- A robot's flared skirt is made in two halves that meet at the front with a 0.4 mm gap. This trim covers the gap from hem to knee and gives the front a contrasting stripe.
- Datum: floor and the robot's vertical centre axis.
- Skirt surface on the front centreline, as height / distance ahead of the axis: 66/240, 110/236, 160/219, 210/184, 260/141, 320/108, 388/95 mm.
- Across, the surface is nearly flat: it falls back under 2 mm at 100 mm off centre by the hem.
- Neighbours end it at 66 and 388 mm high: a bumper below, a band above.
- Four 3 mm countersunk screws, heads 6 mm, hold the skirt to the frame here. They sit about 66 mm off centre at height 79 and 8 mm off centre at height 378, square to the surface.
- It meets shoes and mops, but carries no load.
- Yearly need: 50.

The strip has to follow a surface that runs back 145 mm over its height. Sheet would need a forming tool for 50 pieces a year, so I print it in PA12 and paint it. It is built from side to side.

It starts 0.2 mm off the skirt, which leaves room for paint and small errors of the shell, and stands 1.8 mm proud. That makes it 1.6 mm thick. Alone it would be limp, but the skirt backs it everywhere.

The existing screws go through it, so it needs no fixings of its own. Its outline follows from them: 204 mm wide at the hem, to take in the lower pair, and narrowing in a smooth curve to 28 mm at the top, which leaves about 3 mm beside the upper countersinks. The 6.4 mm countersinks let the heads lie below the face.

It stops 0.4 mm short of both limits, to keep off bumper and band.

CAD program (CadQuery, mm):

```python
"""Shin strip."""

import math
import cadquery as cq

SKIRT = ((66, 202, 240, 270, 3.8, 0.42, 0), (110, 198, 236, 263, 3.7, 0.42, 0), (160, 181, 219, 239, 3.4, 0.42, 0), (210, 152, 184, 186, 3, 0.36, 0),
         (260, 128, 141, 135, 2.6, 0.22, 0), (320, 116, 108, 106, 2.4, 0.07, 0), (388, 110, 95, 97, 2.3, 0, 0))
SHELL = 3
SEAM = 0.4
TAPE = 0.2
TRIM = 1.8
CLEAR = {2: 2.4, 2.5: 2.9, 3: 3.4, 4: 4.5, 5: 5.5, 6: 6.6, 8: 9}
SHELL_SINK = 6.4
SKIRT_Z = 66
KNEE_Z = 388
SHIN_SCREWS = [(79, -77), (378, -86)]
SHIN_EDGE = ((102, 66), (64, 125), (39, 178), (19, 244), (14, 330), (14, 388))


def bends_of(rows):
    """Second derivatives of the natural spline through the rows."""
    steps, bends = [b[0] - a[0] for a, b in zip(rows, rows[1:])], [[0] * 7 for _ in rows]
    for _ in range(30):
        for k, (h, g) in enumerate(zip(steps, steps[1:]), 1):
            bends[k] = [(6 * ((c - b) / g - (b - a) / h) - h * p - g * q) / (2 * (h + g)) for a, b, c, p, q in zip(*rows[k - 1:k + 2], bends[k - 1], bends[k + 1])]
    return bends


SKIRT_BENDS = bends_of(SKIRT)


def outer_point(z, turn):
    """The skin at height z, turn degrees round from +x."""
    k = min(max(sum(r[0] <= z for r in SKIRT) - 1, 0), len(SKIRT) - 2)
    h = SKIRT[k + 1][0] - SKIRT[k][0]
    t = (z - SKIRT[k][0]) / h
    cube = lambda f: max(f, 0) ** 3 - f if f <= 1 else 2 * (f - 1)
    _, wide, front, back, n, taper, middle = (a + t * (b - a) + h * h / 6 * (cube(1 - t) * p + cube(t) * q) for a, b, p, q in zip(*SKIRT[k:k + 2], *SKIRT_BENDS[k:k + 2]))
    c, s = math.cos(math.radians(turn)), math.sin(math.radians(turn))
    r = (abs(c) ** n + abs(s) ** n) ** (-1 / n)
    return cq.Vector(middle + wide * r * c * (1 - taper * r * s), (back if s > 0 else front) * r * s, z)


def on_skin(z, turn, inset=0):
    """The point at height z that lies inset under the skin, and the skin's normal there."""
    source = z
    for _ in range(6 if inset else 1):
        p = outer_point(source, turn)
        normal = (outer_point(source, turn + 0.05) - outer_point(source, turn - 0.05)).cross(outer_point(source + 0.05, turn) - p).normalized()
        source = z + inset * normal.z
    p = p - normal * inset
    return cq.Vector(p.x, p.y, z), normal


def skin(z0, z1, inset=0):
    """The solid inside a skin between two heights, lofted through sections at even steps along its flank."""
    heights = [z0 + (z1 - z0) * k / 200 for k in range(201)]
    flank = [on_skin(z, -60, inset)[0] for z in heights]
    run = [sum((b - a).Length for a, b in zip(flank, flank[1:k + 1])) for k in range(0, 201)]
    count = min(max(round(run[-1] / 16), 4), 30)
    levels = [min(zip(run, heights), key=lambda e: abs(e[0] - run[-1] * k / count))[1] for k in range(count + 1)]
    sections = []
    for z in levels:
        points = [on_skin(z, 37.5 + 7.5 * k, inset)[0] for k in range(48)]
        edge = cq.Edge.makeSpline(points, periodic=True, parameters=list(range(49)))
        sections.append(cq.Wire.assembleEdges([edge]))
    return cq.Workplane(obj=cq.Solid.makeLoft(sections))


def layer(z0, z1, outer, inner):
    """What lies between two depths under a skin."""
    return skin(z0, z1, outer).cut(skin(z0 - 1, z1 + 1, inner))


def both_sides(spots):
    return [(z, t) for z, turn in spots for t in (turn, 180 - turn)]


def countersunk(head, depth, d=3):
    r = CLEAR[d] / 2
    return (
        cq.Workplane("XZ")
        .polyline([(0, 1), (0, -depth), (r, -depth), (r, r - head / 2), (head / 2 + 1, 1)])
        .close()
        .revolve(360, (0, 0), (0, 1))
    )


def mirrored_outline(edge, plane):
    """A closed outline between a smooth edge and its mirror image."""
    other = [(-x, z) for x, z in reversed(edge)]
    return (
        cq.Workplane(plane)
        .moveTo(*edge[0])
        .spline(edge[1:], includeCurrent=True)
        .lineTo(*other[0])
        .spline(other[1:], includeCurrent=True)
        .close()
    )


def make_shin_strip():
    """Hides the skirt's front seam, and shares its four screws."""
    strip = layer(SKIRT_Z + SEAM, KNEE_Z - SEAM, -TRIM, -TAPE)
    strip = strip.intersect(mirrored_outline(SHIN_EDGE, "XZ").extrude(300))
    screw = countersunk(SHELL_SINK, 2 * SHELL).val()
    for z, turn in both_sides(SHIN_SCREWS):
        point, normal = on_skin(z, turn)
        seat = cq.Plane(origin=point + normal * TRIM, normal=normal)
        strip = strip.cut(cq.Workplane(obj=screw.moved(seat.location)))
    return strip


result = make_shin_strip()
```
